Three nested compression springs balance a robot's arm. This plate gathers their force and hands it to a pull rod.

All parts share one axis. The springs measure, outside and wire: 246 and 24, 190 and 19, 144 and 15. Their ground ends press on the plate's front; each must stay centred. They run in a housing of 254 bore that the plate must not touch.

The rod comes through the springs. It is 50 thick and steps down to an M24 thread, which passes through the plate to a nut, 36 across flats, behind it. The step rests on the plate's front, and the thread leaves room for a plate 18 thick there. During fitting, two screws on a 124 circle push on the back.

Force: 22 to 35 kN, pulsing with every move. Greased, enclosed. 20 a year.

Every feature is round, so the plate is turned from a sawn disc. C45 is strong enough without hardening.

The front is a stair. Spigots of 196, 150 and 112 enter the three springs, whose insides are 198, 152 and 114, with 1 mm of play a side. The tops of the two larger spigots are the seats of the next springs, each 5 mm higher. So the stair centres all three and thickens the plate toward the middle, where bending is greatest.

The disc is 236 across. That supports most of the outer spring's wire and stays 9 mm off the housing. At the middle, a 52 recess lets the rod's step down to the 18 mm base, and a 24.5 hole passes the thread.

The springs push at the rim and the nut holds at the centre. At 35 kN that bends a section across the plate with about 0.9 kN m, or some 45 MPa. The back is flat for nut and jack screws.

The model, in CadQuery:

```python
"""Sliding plate."""

import cadquery as cq

ROD_D = 50
SLIDER_T = 18

plate = (
    cq.Workplane("XY")
    .circle(236 / 2)
    .extrude(-SLIDER_T)
    .edges("%CIRCLE")
    .chamfer(1)
    .faces(">Z")
    .workplane()
    .circle(196 / 2)
    .extrude(5)
    .faces(">Z")
    .workplane()
    .circle(150 / 2)
    .extrude(5)
    .faces(">Z")
    .workplane()
    .circle(112 / 2)
    .extrude(8)
    .faces(">Z")
    .edges()
    .chamfer(2)
    .faces(">Z")
    .workplane()
    .cboreHole(24.5, ROD_D + 2, 18)
)

result = plate
```
